Design the insulating body of a disk drive's 22-pin SATA plug. Datum: drive centreline (x), connector end (y), mounting face (z); mm.

- Tongues: 20.57 wide at x -27.1 and 10.41 at x -9.2, 1.23 thick, lower faces at z 2.9, ending at y 0.5. Facing edges carry L-keys, 1.15 wide and 2.4 high overall.
- Backplane guides need channels 41.13 across and 2.2 high, centred at x -20.69, z 3.5, with lead-ins.
- Flat contacts, 0.2 thick at 1.27 pitch, lie flush in the tongues' lower faces. Their tails, and two solder anchors at x -40.3 and 8.8, lie on the board.
- Board: z 1.7 to 2.9, with a notch from x -42.2 to 10.6, back to y 6.5.
- The drive's base is at z 6.4 above.
- Add a service port, 7.8 x 3.1, right of the tongues.

It is plugged live, often slightly out of line, and must not feed a fire. 2,000,000 a year.

Twenty-two contacts at 1.27 mm pitch are best held by moulding the body round them; pressing them in one by one would cost more and loosen them. The body is of LCP with 30% glass, in a V0 grade rated for reflow, which is stiff, insulates well and resists burning. The tails and anchors lie flat on the board, where lead-free reflow soldering peaks at about 245 °C. PBT with 30% glass would cost less, but it melts at about 225 °C: the body would soften and let the contacts shift. The LCP melts above 300 °C. It is weak where two flows meet, so it is gated in the back wall behind each tongue, and the tongues fill from root to tip.

The mould opens along the tongues. Tongues and channels have 0.5 degrees of draft. The channels start 0.1 mm oversize, so that they never fall below 41.13 mm at the bottom. Lead-ins of 0.5 mm round the mouth catch a backplane that is out of line.

Plugging forces mustn't rest on the contacts' solder alone. The anchors share them, and the notch's edge, 0.1 mm behind the body, backs them up. Ears at both ends grip the board's two faces, and two tabs reach under its outer face.

The roof ends at z 6.3, just under the base. The side toward the mounting face is left open in front of the tongues.

The model, in CadQuery:

```python
"""SATA housing, moulded in LCP-GF30 V0 of a reflow grade."""

import cadquery as cq

Z_NOTCH = 6.4
Z_BOARD, BOARD_T = 1.7, 1.2
Z_PARTS = Z_BOARD + BOARD_T
PITCH, POWER_X, DATA_X, POWER_W, DATA_W, TONGUE_T, KEY_W, KEY_H = 1.27, -27.75, -8.7, 20.57, 10.41, 1.23, 1.15, 2.4
POWER_TONGUE_X, DATA_TONGUE_X = -27.1, -9.2
CONTACTS = [(x + (i - (len(row) - 1) / 2) * PITCH, kind) for x, row in ((POWER_X, "SSLLSLSSLLLLLSS"), (DATA_X, "LSSLSSL")) for i, kind in enumerate(row)]
PLUG_Y, CONTACT_T, CONTACT_W, TAIL_W, TAIL_Y, TIP_Y = 5.2, 0.2, 0.84, 0.44, 8.5, {"L": 1, "S": 1.5}
PLUG_EARS = [(-42.8, -42), (10.3, 11.3)]
GUIDE_X, GUIDE, LEAD_IN = -20.69, (41.13, 2.2, 0.4), 0.5
ANCHOR_XS, ANCHOR_T, ANCHOR_PAD = (-40.3, 8.8), 0.4, (-6.3, 6.7, 1.3, 9.3)
# The board's component face, seen from the plug
PARTS_PLANE = cq.Plane(origin=(0, Z_PARTS, PLUG_Y), xDir=(1, 0, 0), normal=(0, 1, 0))


def prism(x0, y0, x1, y1, z0, z1, draft=0, r=0):
    """Extrudes a rectangle with corner radius r from z0 to z1; it narrows toward z1 by the draft."""
    profile = cq.Sketch().rect(x1 - x0, y1 - y0)
    if r:
        profile = profile.vertices().fillet(r).reset()
    return (
        cq.Workplane("XY", origin=((x0 + x1) / 2, (y0 + y1) / 2, z0))
        .placeSketch(profile)
        .extrude(z1 - z0, taper=draft)
    )


def centred(size, at, z0, z1, draft):
    w, h, r = size
    return prism(at[0] - w / 2, at[1] - h / 2, at[0] + w / 2, at[1] + h / 2, z0, z1, draft, r)


def make_contact(kind):
    """A blade with a pointed tip, and a tail whose shoulders key it in the housing."""
    half = [
        (0.15, TIP_Y[kind]),
        (CONTACT_W / 2, TIP_Y[kind] + 0.5),
        (CONTACT_W / 2, PLUG_Y - 0.1),
        (TAIL_W / 2, PLUG_Y + 0.2),
        (TAIL_W / 2, TAIL_Y),
    ]
    points = half + [(-x, y) for x, y in half[::-1]]
    return cq.Workplane(PARTS_PLANE).polyline(points).close().extrude(CONTACT_T).edges("|Y").fillet(0.1)


def make_anchor():
    """A solder pad with a dovetail that is moulded into the plug"""
    x0, y0, x1, y1 = ANCHOR_PAD
    points = [
        (x0, y0), (-0.7, y0), (-0.7, PLUG_Y + 1), (-1.3, PLUG_Y + 0.3), (1.3, PLUG_Y + 0.3), (0.7, PLUG_Y + 1),
        (0.7, y0), (x1, y0), (x1, y1), (x0, y1),
    ]

    def is_pad_corner(edge):
        centre = edge.Center()
        return centre.z < -1.2 and abs(centre.x) > 1

    anchor = cq.Workplane(PARTS_PLANE).polyline(points).close().extrude(ANCHOR_T)
    anchor = anchor.edges("|Y").filter(lambda e: not is_pad_corner(e)).fillet(0.2)
    return anchor.edges("|Y").filter(is_pad_corner).fillet(0.3)


def plug_inserts():
    """The 22 contacts and two anchors where they lie in the housing."""
    blades = {kind: make_contact(kind) for kind in TIP_Y}
    anchor = make_anchor()
    contacts = [blades[kind].translate((x, 0, 0)) for x, kind in CONTACTS]
    return contacts + [
        anchor.translate((ANCHOR_XS[0], 0, 0)),
        anchor.mirror("YZ").translate((ANCHOR_XS[1], 0, 0)),
    ]


def make_tongue(x, width, side):
    """A tongue with its L-key on the given side."""
    top = Z_PARTS + TONGUE_T
    key, near = sorted((x + side * (width / 2 - KEY_W), x + side * width / 2))
    return (
        prism(x - width / 2, Z_PARTS, x + width / 2, top, 0, 4.7, 0.5)
        .union(prism(key, top - KEY_H, near, top, 0, 4.7, 0.5))
        .faces(">Z")
        .edges()
        .chamfer(0.25)
    )


def plug_body():
    """SATA plug with its L-keyed tongues along +z; y is the drive's Z, and z 0 lies 5.2 in from the connector end."""
    top, foot, roof, mouth = Z_PARTS + TONGUE_T, 0.8, Z_NOTCH - 0.1, 4.9
    # End walls joined by the roof, on a common base
    body = (
        prism(-42.1, 5.4, 10.4, roof, 0, mouth, 0.5)
        .union(prism(-42.1, foot, -39.6, roof, 0, mouth, 0.5))
        .union(prism(-1.9, foot, 10.4, roof, 0, mouth, 0.5))
        .union(prism(-42.1, foot, 10.4, roof, 0, -1.2))
    )
    # Guide channels in both end walls, and lead-ins all round the mouth
    middle = (GUIDE_X, Z_PARTS + TONGUE_T / 2)
    body = (
        body.cut(centred([size + 0.1 for size in GUIDE], middle, mouth, 0, 0.5))
        .cut(centred([GUIDE[0] + 2 * LEAD_IN, GUIDE[1] + 2 * LEAD_IN, GUIDE[2] + LEAD_IN], middle, mouth, mouth - 0.7, 35))
        .cut(prism(-39.6 - LEAD_IN, -1, -1.9 + LEAD_IN, 5.4 + LEAD_IN, mouth, mouth - 0.7, 45))
    )
    for x, width, side in ((POWER_TONGUE_X, POWER_W, 1), (DATA_TONGUE_X, DATA_W, -1)):
        body = body.union(make_tongue(x, width, side))
    # Service port
    body = body.cut(prism(1.2, 2, 9, 5.1, mouth, 0, 1, 0.4))
    # Ears on both faces of the board, and tabs on its outer face
    for x0, x1 in PLUG_EARS:
        for y0, y1 in ((foot, Z_BOARD), (Z_PARTS + 0.05, top)):
            body = body.union(prism(x0, y0, x1, y1, 2.8, -1.2))
    for x0, x1, z in ((-21.9, -19.1, -1.7), (-3.9, -0.5, -3.5)):
        body = body.union(prism(x0, foot, x1, Z_BOARD, 0, z))
    return body


part = plug_body()
for insert in plug_inserts():
    part = part.cut(insert)

result = part
```
